- The neck of a pocket compass: it carries the cord ring and guides the opening button.
- Datum: the case's outer face, measured outward along the neck.
- Case: a 2.5 mm hole through a 1.4 mm wall.
- Push pin: 1.5 mm in diameter. Its 2.2 mm head, inside the case, must come to rest 1.5 mm inward of the datum.
- Button: 2.7 mm in diameter, underside at 7.6 mm at rest; it must stop after 1.0 mm of travel.
- Cord ring: its ends are 2.2 mm wire, on one cross axis at 5.5 mm, with their faces 3.3 mm apart. It must swing and stay where it is put.
- Load: a 30 N pull outward through the ring.
- Handled daily, in sweat; no iron or steel. 20,000 a year.

Everything but the ring's sockets is round about one axis, so I turn it from free-cutting brass rod and cross-drill it. A 2.45 mm stem enters the case for brazing, and its end stops the pin's head. A 4 mm collar seats outside.

The 1.6 mm bore guides the pin over 8.1 mm. A recess, 2.85 mm across and 1.3 mm deep, takes the button, and its floor ends the stroke.

The ring needs depth to hold in, so the neck swells to a 5.7 mm ball at the cross axis. Its 2.3 mm sockets keep about 0.8 mm of full wire on each side, and their drill points stop 0.3 mm short of the bore. The weakest section in the pull is the hollow stem: 30 N / 2.7 mm² = 11 MPa.

The part in OpenSCAD (millimetres):

```openscad
// Pendant.

$fn = 96;

COLLAR_D = 4;
COLLAR_L = 1.8;
COLLAR_ROUND = 0.3;
NECK_D = 2.9;
NECK_COVES = [0.2, 0.6];
BALL_D = 5.7;
BALL_AT = 5.5;
PENDANT_L = 7.9;
STEM_D = 2.45;
STEM_L = 1.5;
RECESS_D = 2.85;
BUTTON_IN = 0.3;
STROKE = 1;
PUSH_BORE = 1.6;
SOCKET_D = 2.3;
SOCKET_Y = 1.8;
DRILL_SLOPE = tan(31);

eps = 0.01;

ball_r = BALL_D / 2;
neck_r = NECK_D / 2;
collar_r = COLLAR_D / 2;
mouth_r = sqrt(pow(ball_r, 2) - pow(PENDANT_L - BALL_AT, 2));

// the upper cove is tangent to both the neck and the ball
collar_cove = NECK_COVES[0];
ball_cove = NECK_COVES[1];
cove_x = neck_r + ball_cove;
cove_drop = sqrt(pow(ball_r + ball_cove, 2) - pow(cove_x, 2));
cove_angle = atan2(cove_drop, cove_x);

// points of an arc from angle a to angle b; first = 1 leaves out the start point
function arc(centre, r, a, b, first = 0) =
    let (n = ceil(abs(b - a) * $fn / 360))
    [for (i = [first:n])
        let (t = a + (b - a) * i / n)
        centre + r * [cos(t), sin(t)]];

module body() {
    rotate_extrude()
        polygon(concat(
            [
                [0, -STEM_L],
                [STEM_D / 2, -STEM_L],
                [STEM_D / 2, 0],
                [collar_r, 0]
            ],
            arc([collar_r - COLLAR_ROUND, COLLAR_L - COLLAR_ROUND], COLLAR_ROUND, 0, 90),
            arc([neck_r + collar_cove, COLLAR_L + collar_cove], collar_cove, 270, 180),
            arc([cove_x, BALL_AT - cove_drop], ball_cove, 180, 180 - cove_angle),
            arc([0, BALL_AT], ball_r, -cove_angle, atan2(PENDANT_L - BALL_AT, mouth_r), first = 1),
            [[0, PENDANT_L]]
        ));
}

module push_hole() {
    translate([0, 0, -STEM_L - eps])
        cylinder(d = PUSH_BORE, h = STEM_L + PENDANT_L + 2 * eps);
    translate([0, 0, PENDANT_L - BUTTON_IN - STROKE])
        cylinder(d = RECESS_D, h = BUTTON_IN + STROKE + eps);
}

// sockets for the bow, ending in the drill's point
module socket() {
    rotate_extrude()
        polygon([
            [0, SOCKET_Y - SOCKET_D / 2 * DRILL_SLOPE],
            [SOCKET_D / 2, SOCKET_Y],
            [SOCKET_D / 2, SOCKET_Y + ball_r],
            [0, SOCKET_Y + ball_r]
        ]);
}

difference() {
    body();
    push_hole();
    for (a = [-90, 90])
        translate([0, 0, BALL_AT])
            rotate([a, 0, 0])
                socket();
}
```
